In a breaker pole, this part swings on a fixed pin and links the latch mechanism to the moving contact. Positions are x, z from the pin, contacts open; y from the contact arm's mid-plane.

- Pin: 2 mm diameter.
- Contact arm: 1.5 mm thick, driven through a 2.8 mm hole at (4.3, 11.7).
- Pawl: turns about (−2.2, 12.1) in a 3.2 mm bore, y −2.5 to −6.4. It pushes with up to 26 N and must be stopped by a contact at (1.2, 13.5).
- Trip lever: turns freely about the pin's axis in a 4.0 mm bore, y −2.5 to −5.9. On opening it is taken along by its shoulder at (7.6, −0.8).
- Case boss round the pin: y −6.2.
- Swing about 23°; the contact arm is live, so the part must insulate.
- Quantity: 60,000 a year.

Four contact points must keep their places relative to one pivot, and the part must insulate. One PBT-GF30 moulding does both, with all pegs along a single pull.

A 1.55 mm plate lies between the contact arm and the other levers. On one side a 2.6 mm peg enters the arm's hole. On the other stand a 3 mm peg for the pawl, a 1.8 mm stop for it and a 2.2 mm peg whose underside meets the trip lever's shoulder.

The pawl's peg is loaded over the longest overhang. With 26 N at the middle of its 3.9 mm length, bending is 26 × 1.95 / 2.65 = 19 MPa at the root.

The hub is 3.8 mm outside and reaches to y −6.15. The trip lever turns on this long hub rather than on the thin pin, with 0.2 mm of play, and the same length steadies the carrier on its 2.2 mm bore.

CAD program (CadQuery, mm):

```python
"""Carrier. Its pegs drive the contact arm, carry and stop the pawl, and take the trip lever along on opening"""

from math import atan2, cos, degrees, hypot, radians, sin
import cadquery as cq

DRAFT = 0.5
TOGGLE = 10
TOGGLE_OFF = 80
PAWL_ARM = 4.5
PAWL_LEAN = 150
DRIVE_PEG = (7.6, 0.3)
PAWL_STOP = 3.7


def polar(radius, angle, about=(0, 0)):
    return about[0] + radius * cos(radians(angle)), about[1] + radius * sin(radians(angle))


BLADE_PEG = polar(12.5, 70)
PAWL_PEG = polar(PAWL_ARM, PAWL_LEAN, polar(TOGGLE, TOGGLE_OFF))


def disc(at, d, start, end, taper=0):
    """A round peg between two places on the y axis, start > end; a taper, if given, narrows it toward the end."""
    plane = cq.Workplane("XZ", origin=(0, start, 0))
    return plane.moveTo(*at).circle(d / 2).extrude(start - end, taper=taper)


arm = (
    cq.Workplane("XZ", origin=(0, -0.85, 0))
    .center(DRIVE_PEG[0] / 2, DRIVE_PEG[1] / 2)
    .slot2D(hypot(*DRIVE_PEG) + 3.4, 3.4, degrees(atan2(DRIVE_PEG[1], DRIVE_PEG[0])))
    .extrude(2.4 - 0.85)
)

carrier = (
    cq.Workplane("XZ", origin=(0, -0.85, 0))
    .polyline([(-2, 0), (2.2, -0.8), (6.4, 10.8), (3.5, 14.7), (-1.5, 14.7), (-3, 11), (-0.6, 7.5)])
    .close()
    .extrude(2.4 - 0.85)
    .union(disc((0, 0), 5.4, -0.85, -2.4))
    .union(disc(PAWL_PEG, 4.8, -0.85, -2.4))
    .union(disc(BLADE_PEG, 5, -0.85, -2.4))
    .union(arm)
    .union(disc(BLADE_PEG, 2.6, 1.2, -0.85))
    .union(disc(PAWL_PEG, 3, -2.4, -6.3, DRAFT))
    .union(disc(DRIVE_PEG, 2.2, -2.4, -4.4))
    .union(disc(polar(PAWL_STOP, 23, PAWL_PEG), 1.8, -2.4, -4.4))
    .union(disc((0, 0), 3.8, -2.4, -6.15, DRAFT))  # a long hub, on which the trip lever turns freely
    .cut(disc((0, 0), 2.2, -0.85, -6.15))
)

result = carrier
```
